This is the visible band across each end of a pool cleaner, below and beside the basket lid; 40,000 are needed a year. Heights are from the track's underside, other sizes from the machine's centre. The end surface leans back 24° from a point 183 mm forward and 91 high, and curves rearward to the sides, by 6 mm at 100 out and 32 at 205. The lid's edge is 137.7 high in the middle and 177.8 out to each side at a height of 196, where the peak covers begin. The side panels meet the band about 205 out at that height, starting 15 mm behind the surface. The deck comes to 3.3 mm behind the surface, and its sill below the lid to 8.5. A foam roller, 85 across, turns 155.5 forward and 40 high. Fixing is to the underside of a 3 mm rim, 119.5 high, with screw holes 105 to each side and 141 forward. It sees sun, chlorine and knocks from hands.

I make the band a U-shaped channel, open to the rear, so the mould pulls along the direction of travel. It is injection moulded in ASA for the sun.

The bottom edge is about 91 mm high in the middle, which clears the foam roller by nearly 10 mm. The face is 2.9 mm thick measured along the travel, so it clears the deck by 0.4 mm. The outer edges turn back 14 mm and end just ahead of the side panels. Under the lid the return is only 8 mm, because the sill stands at 8.5. These returns stiffen a long, thin face. On its channel side the return along the lid's edge leans 0.5° toward the lid, so that the channel widens to the rear and slides off the mould's core. Leaning as much the other way, it would catch the core by 0.04 mm over 5 mm of depth.

Two tabs, 18 mm wide and 2.2 thick, reach back under the rim at the screws. Each has a pair of ribs that are deep at the face and shallow at the tip, so a knock on the band doesn't bend the tab at its root. Pins in the mould form the 3.9 mm screw holes, which lie across the pull.

The model, in build123d:

```python
"""End band."""

import math
from functools import cache
from build123d import *

ALONG_Y = Plane.XZ
ALONG_Z = Plane.XY
ADD, CUT, KEEP = Mode.ADD, Mode.SUBTRACT, Mode.INTERSECT
wall, seam = 2.5, 0.3
corner_r, root_r = wall / 2, 0.8  # inside corners between walls, and the roots of ribs
clear_d = 3.9
seam_z = 196
chin_forward, chin_z, face_lean, band_return, sill_return = 183, 91, 0.445, 14, 8
band_edge = [(206, 215, 0.2), (205, 196, 0.22), (203, 180, 0.25), (201, 162, 0.25), (198, 146, 0.25), (191, 129, 0.25), (181, 115, 0.22), (170, 104, 0.15),
             (158, 98.5, 0.08), (140, 95, 0.04), (108, 92.5, 0.04), (60, 91.5, 0.04), (0, 91, 0.04)]
lid_edge = [(178.5, 270), (178.5, 230), (178.5, 196), (177, 180), (173.5, 163), (167, 151.5), (157, 144.5), (143, 141), (115, 139), (60, 137.5), (0, 137)]
band_screws = [(-105, -141), (105, -141)]
chassis_wall = 3
rim_z = 122.5


def slope(degrees):
    return math.tan(math.radians(degrees))


def both(half):
    """An outline from its right half."""
    return [*half, *((-p[0], *p[1:]) for p in reversed(half) if p[0])]


def oblong(u0, u1, v0, v1, radius=0):
    return [(u0, v0, radius), (u1, v0, radius), (u1, v1, radius), (u0, v1, radius)]


def cornered(corners, grow=0):
    """A polygon (u, v, corner radius), grown outward."""
    points = [Vector(c[0], c[1]) for c in corners]
    if sum(a.cross(b).Z for a, b in zip(points, points[1:] + points[:1])) < 0:
        return cornered(corners[::-1], grow)
    ends, edges = [], []
    for k, point in enumerate(points):
        a, b = (point - points[k - 1]).normalized(), (points[(k + 1) % len(points)] - point).normalized()
        point += Vector(a.Y + b.Y, -a.X - b.X) * (grow / (1 + a.dot(b)))
        turn = math.atan2(a.cross(b).Z, a.dot(b))
        radius = max(corners[k][2] + grow * math.copysign(1, turn), 0.2) if len(corners[k]) > 2 and corners[k][2] else 0
        reach = radius * math.tan(abs(turn) / 2)
        ends.append((point - a * reach, point + (b - a).normalized() * (radius / math.cos(turn / 2) - radius) if radius else None, point + b * reach))
    for k, (start, middle, end) in enumerate(ends):
        edges.append(Edge.make_line(ends[k - 1][2], start))
        if middle is not None:
            edges.append(Edge.make_three_point_arc(start, middle, end))
    return Face(Wire(edges))


def curve(points, like=None, closed=False):
    """A spline; those that are lofted together are spaced like one pattern."""
    like = [p[:2] for p in like or points]
    run = [0.0]
    for a, b in zip(like, like[1:] + like[:1] * closed):
        run.append(run[-1] + math.dist(a, b))
    return Edge.make_spline([Vector(*p) for p in points], periodic=closed, parameters=run)


def closed_by(edge, *corners):
    """The face between an open curve and straight lines through corners."""
    way = [edge @ 1, *(Vector(*c) for c in corners), edge @ 0]
    return Face(Wire([edge, *(Edge.make_line(a, b) for a, b in zip(way, way[1:]))]))


def grown(points, by, closed=False):
    """Points of a curve moved to the right of its run; by is one size, or one for each point."""
    out, count = [], len(points)
    for k, p in enumerate(points):
        a, b = (points[k - 1], points[(k + 1) % count]) if closed else (points[max(k - 1, 0)], points[min(k + 1, count - 1)])
        way = sum(((Vector(*n[:2]) - Vector(*m[:2])).normalized() for m, n in ((a, p), (p, b)) if m is not n), Vector()).normalized()
        step = by[k] if isinstance(by, list) else by
        out.append((p[0] + way.Y * step, p[1] - way.X * step))
    return out


def pad(plane, corners, start, end, draft=0, grow=0, mode=ADD):
    """An extrusion from start to end that narrows by its draft; corners is one outline or several."""
    if draft < 0:
        return pad(plane, corners, end, start, -draft, grow - abs(end - start) * slope(draft), mode)
    outlines, way = corners if isinstance(corners[0], list) else [corners], math.copysign(1, end - start)
    stand = Plane(plane.offset(start).origin, x_dir=plane.x_dir, z_dir=plane.z_dir * way)
    with BuildPart(mode=Mode.PRIVATE) as upright:
        extrude([cornered([(c[0], c[1] * way, *c[2:]) for c in outline], grow) for outline in outlines], abs(end - start), dir=(0, 0, 1), taper=draft)
    return add(stand * upright.part, mode=mode)


def posts(plane, places, d, start, end, draft=0.5, mode=ADD):
    """Round bosses or holes, d across at start and narrowing toward end."""
    small, way = d / 2 - abs(end - start) * slope(draft), math.copysign(1, end - start)
    stands = [Plane(plane.offset(start).from_local_coords(p), x_dir=plane.x_dir * 4 + plane.y_dir * 3, z_dir=plane.z_dir * way) for p in places]
    return add([Solid.make_cone(d / 2, small, abs(end - start), s) if draft else Solid.make_cylinder(d / 2, abs(end - start), s) for s in stands], mode=mode)


def round_in(radius, where=lambda x, y, z: True):
    """Fillets the sharp inside corners of what is built so far: all, or those whose middles lie at the places given."""
    sides = {}
    for face in faces():
        for edge in face.edges():
            if where(*(middle := edge @ 0.5)):
                sides.setdefault(edge, []).append((face.normal_at(middle), edge % 0.5))
    return fillet([edge for edge, pair in sides.items() if pair[0][0].cross(pair[-1][0]).dot(pair[0][1]) < -0.5], radius)


def face_forward(x, z):
    return chin_forward - face_lean * (z - chin_z) - 5.5 * (x / 100) ** 2 - 0.52 * (x / 100) ** 4


@cache
def face_body(back=0):
    """All that lies behind the end's leaning face."""
    plan = curve([(x, back - face_forward(x, 50)) for x in range(-240, 241, 30)])
    with BuildPart() as body:
        extrude(ALONG_Z.offset(50) * closed_by(plan, (240, 60), (-240, 60)), math.hypot(1, face_lean) * 250, dir=(0, face_lean, 1))
    return body.part


def flared(edge, grow):
    """A body along y through a U on the end's face; each point (x, z, slope) spreads rearward by its slope."""
    points = both(edge)
    with BuildPart() as body:
        loft([ALONG_Y.offset(f) * closed_by(curve(grown(points, [-grow - s * (face_forward(x, z) - f) for x, z, s in points]), points), (-230, 290), (230, 290)) for f in (215, 30)], ruled=True)
    return body.part


@cache
def band_body(inset=0):
    return flared(band_edge, -inset)


@cache
def opening_body(grow, draft):
    return flared([(x, z, slope(draft)) for x, z in lid_edge], grow)


tab_top = rim_z - chassis_wall
with BuildPart() as tabs:  # screwed under the chassis rim
    pad(ALONG_Y, [oblong(x - 9, x + 9, tab_top - 2.2, tab_top) for x, _ in band_screws], 180, 135, 0.6, 36 * slope(0.6))
    for x in [x + side for x, _ in band_screws for side in (-7, 7)]:
        loft([ALONG_Y.offset(f) * cornered(oblong(x - t, x + t, tab_top - deep, tab_top - 1)) for f, t, deep in ((180, 1.1, 20), (137, 0.7, 3))], ruled=True)
    add(face_body(1.4), mode=KEEP)
    posts(ALONG_Z, band_screws, clear_d, tab_top + 1, tab_top - 3, 0, CUT)
with BuildPart() as band:
    add(band_body())
    add(face_body(), mode=KEEP)
    add(opening_body(0, -1), mode=CUT)
    add((band_body(wall) & face_body(2.9)) - opening_body(2, -0.5), mode=CUT)  # the channel widens to the rear, to slide off its core
    add([face_body(band_return), face_body(sill_return) & opening_body(4, 0)], mode=CUT)
    pad(ALONG_Z, oblong(-250, 250, -250, 0), seam_z - seam / 2, 300, mode=CUT)
    round_in(corner_r, lambda x, y, z: abs(x) < 1)
    add(tabs.part)
    round_in(root_r, lambda x, y, z: abs(abs(x) - band_screws[1][0]) < 10 and 100 < z < rim_z)

result = band.part
```
